Our robot vacuum's fan has an open impeller: a 55 mm disc with seven blades. Please design the cover ring that closes the blades and leads air into the middle. It spins with them at 14,000 rpm.

All heights are from the motor's face, towards the inlet. The blades end at z 13.8 and are 1.05 mm wide there. Each is an arc with rounded ends. Its centreline runs through radius 13.2 mm at 0°, 20 mm at 27° and 26.3 mm at 50°, and repeats every 51.4°. The impeller is ABS and the ring is to be joined to it for good.

The fixed inlet plate has its underside at z 15.7 and a 27.6 mm hole. A grille crosses that hole at z 17.5. The eye should be 24 mm. Air that leaks back between ring and plate is lost suction. Fine dust gets past the filter. 50,000 a year.

Blade tops and inlet plate are only 1.9 mm apart, so the ring is a flat plate 1.4 mm thick, from z 13.5 to 14.9. That leaves 0.8 mm to the fixed plate. Its rim moves at π × 0.055 × 233 = 40 m/s, which stresses ABS by less than 2 MPa.

Against leakage, a collar round the 24 mm eye rises to z 16.7. It enters the plate's hole by 1 mm with about 0.6 mm of air round it, so air leaking back has to turn through a narrow gap. It stops 0.8 mm short of the grille.

Seven grooves, 0.3 mm deep and 1.1 mm wide, take the blade ends. They centre the ring, which matters for balance, and the blades are welded into them. Using ABS, like the impeller, makes that weld possible.

It is injection moulded. Grooves and collar lie on opposite faces and both release along the axis, so a plain two-part mould is enough.

The part in FreeCAD (millimetres):

```python
"""Impeller shroud."""

import math
import FreeCAD as App
import Part
from FreeCAD import Vector

RIB = 1.2
IMPELLER_D, IMPELLER_Z, EYE_D, BLADES = 55, (2.6, 5.2, 6.6, 13.5), 24, 7


def polar(r, degrees):
    return Vector(r * math.cos(math.radians(degrees)), r * math.sin(math.radians(degrees)), 0)


def blades(grow=0.0):
    """Backward curved."""
    start, middle, end = polar(EYE_D / 2 + 1.2, 0), polar(20, 27), polar(IMPELLER_D / 2 - 1.2, 50)
    center = Part.Arc(start, middle, end).toShape().Curve.Center
    half = RIB / 2 + grow

    def beside(point, outward, along=0):
        u = (point - center).normalize()
        return point + u * outward + Vector(-u.y, u.x, 0) * along

    blade = Part.Face(Part.Wire([
        Part.Arc(beside(start, half), beside(middle, half), beside(end, half)).toShape(),
        Part.Arc(beside(end, half), beside(end, 0, half), beside(end, -half)).toShape(),
        Part.Arc(beside(end, -half), beside(middle, -half), beside(start, -half)).toShape(),
        Part.Arc(beside(start, -half), beside(start, 0, -half), beside(start, half)).toShape(),
    ]))
    return [blade.rotated(Vector(0, 0, 0), Vector(0, 0, 1), k * 360 / BLADES) for k in range(BLADES)]


z, r = IMPELLER_Z[3], EYE_D / 2
shroud = Part.makeCylinder(IMPELLER_D / 2, 1.4, Vector(0, 0, z))
shroud = shroud.fuse(Part.makeCone(r + 1.2, r + 1.15, 1.8, Vector(0, 0, z + 1.4)))
shroud = shroud.cut(Part.makeCone(r, r + 0.05, 3.2, Vector(0, 0, z))).removeSplitter()

# the blades are welded into these grooves
grooves = [b.translated(Vector(0, 0, z)).extrude(Vector(0, 0, 0.3)) for b in blades(-0.05)]
shroud = shroud.cut(grooves)

result = shroud
Part.show(result)
```
